A table tennis robot hangs on a table's edge by a folding foot. This part joins the foot to the robot's hinge. Measure from the hinge axis.

- Hinge: a 6 mm pin between two ears 94 mm apart. The foot swings 180° back for storage.
- Table: its edge stands 22 mm in front of the axis, and its surface 10.6 mm below.
- Foot: a plastic moulding on the table side, held by two M4 screws 2.5 mm below the axis and 38 mm to each side.
- Latch: two hooks hold the part's lower end, which must lie 41 mm below the axis with its outer face at the table's edge. They catch it about 45.5 mm to each side.
- Load: the table pushes the foot up with 207 N, 29 mm in front of the axis. The hooks answer with 148 N.
- Indoor use, sometimes damp. 5,000 a year.

The part has to be a hinge, a bracket and a catch for the latch, in the thin gap between robot and table. One strip of 2 mm mild steel does all three. It is laser-cut, curled round the pin, bent down and painted against damp. 5,000 a year don't call for a stamping die.

The leaf is 93 mm wide, which leaves 0.5 mm at each ear and gives both hooks an edge to hold. The curl is 54 mm wide, wraps 270° round a 6.2 mm bore and is slotted into three knuckles.

The leg bends most at the screw holes: 148 N x 38.5 mm = 5.7 N m. With two 4.5 mm holes, 84 mm of width remain, so the section modulus is 84 x 2² / 6 = 56 mm³ and the stress about 102 MPa, against a yield of 235.

Those holes start 1.4 mm from the bend and would be pulled oval by it, so they are drilled afterwards. Two 4 mm holes sit low in the leg.

The model, in build123d:

```python
"""Foot leaf. Hinge leaf of the table foot; its leg lies against the table's edge, and the latch holds its lower end."""

import math
from build123d import *

RIB_DRAFT = 0.6
PIN_HOLE = 6.2
LEAF_T, LEAF_HALF, CURL_HALF, LEAF_REACH, LEAF_DROP, LEAF_BEND, CURL_ANGLE, CURL_RELIEF = 2, 46.5, 27, 22, 41, 2, 270, 4
KNUCKLE_X = 11.5
KNUCKLE_GAP = 2
FOOT_SCREW = (38, -2.5)
LEAF_HOLE = (29, -36)


def tan(angle):
    return math.tan(math.radians(angle))


def lean(height, draft=RIB_DRAFT):
    """How far a drafted face moves over that height."""
    return height * tan(draft)


SIDES = (1, -1)
ADD = Mode.ADD
CUT = Mode.SUBTRACT
APART = Mode.PRIVATE


def level(axis, at):
    return {"x": Plane.YZ.offset(at), "y": Plane.XZ.offset(-at), "z": Plane.XY.offset(at)}[axis]


def oblong(u0, u1, v0, v1, radius=0):
    return [(u0, v0, radius), (u1, v0, radius), (u1, v1, radius), (u0, v1, radius)]


def outline(corners, inset=0):
    """A sketch through corners (u, v) or (u, v, radius), with all edges moved inward by inset."""
    if sum(a[0] * b[1] - a[1] * b[0] for a, b in zip(corners, corners[1:] + corners[:1])) < 0:
        corners = corners[::-1]
    points, moved = [Vector(*c[:2]) for c in corners], []
    for k, corner in enumerate(corners):
        a, b = (points[k] - points[k - 1]).normalized(), (points[(k + 1) % len(points)] - points[k]).normalized()
        radius = corner[2] and max(corner[2] - inset * math.copysign(1, a.cross(b).Z), 1) if len(corner) > 2 else 0
        moved.append((points[k] + Vector(-a.Y - b.Y, a.X + b.X) * (inset / (1 + a.dot(b))), radius))
    with BuildSketch() as sketch:
        Polygon(*[point for point, _ in moved], align=None)
        for point, radius in moved:
            if radius:
                fillet(sketch.vertices().sort_by_distance(point)[0], radius)
    return sketch.sketch


def prism(axis, corners, start, end, inset=0, draft=0, mode=ADD):
    """Extrudes an outline along an axis; with draft it narrows toward the end."""
    plane = level(axis, start)
    if (level(axis, end).origin - plane.origin).dot(plane.z_dir) < 0:
        plane, corners = plane.reverse(), [(c[0], -c[1], *c[2:]) for c in corners]
    with BuildPart() as part:
        extrude(outline(corners, inset), abs(end - start), dir=(0, 0, 1), taper=draft)
    return feature(plane.location * part.part, mode)


def pegs(axis, spots, root, tip, d, mode=ADD, draft=RIB_DRAFT, within=None):
    """Round bosses or cored holes, d across at the tip."""
    made, length = [], abs(tip - root)
    for spot in spots:
        start, end = (level(axis, at).from_local_coords(spot) for at in (root, tip))
        plane = Plane(start, z_dir=end - start)
        peg = Solid.make_cone(d / 2 + lean(length, draft), d / 2, length, plane) if draft else Solid.make_cylinder(d / 2, length, plane)
        made.append(feature(peg & within if within else peg, mode))
    return made


def holes(axis, spots, start, end, d, mode=CUT):
    return pegs(axis, spots, start, end, d, mode, 0)


def feature(shape, mode):
    if mode != APART:
        add(shape, mode=mode)
    return shape


r, top = PIN_HOLE / 2, PIN_HOLE / 2 + LEAF_T
with BuildPart() as leaf:
    prism("x", [(0, top), (-LEAF_REACH, top, LEAF_BEND + LEAF_T), (-LEAF_REACH, -LEAF_DROP), (LEAF_T - LEAF_REACH, -LEAF_DROP),
                (LEAF_T - LEAF_REACH, r, LEAF_BEND), (0, r)], -LEAF_HALF, LEAF_HALF)
    for side in (-1, 1):
        prism("z", oblong(side * CURL_HALF, side * 50, -CURL_RELIEF, 1), 0, 10, mode=CUT)
    revolve(Plane.XZ * outline(oblong(-CURL_HALF, CURL_HALF, r, top)), -Axis.X, CURL_ANGLE)
    for x in (-KNUCKLE_X, KNUCKLE_X):
        prism("z", oblong(x - KNUCKLE_GAP / 2, x + KNUCKLE_GAP / 2, -CURL_RELIEF, top), 0, top, mode=CUT)
        prism("z", oblong(x - KNUCKLE_GAP / 2, x + KNUCKLE_GAP / 2, -top, top), -top, 0, mode=CUT)
    holes("y", [(x, FOOT_SCREW[1]) for x in (-FOOT_SCREW[0], FOOT_SCREW[0])], -LEAF_REACH, LEAF_T - LEAF_REACH, 4.5)
    holes("y", [(side * LEAF_HOLE[0], LEAF_HOLE[1]) for side in SIDES], -LEAF_REACH, LEAF_T - LEAF_REACH, 4)

result = leaf.part
```
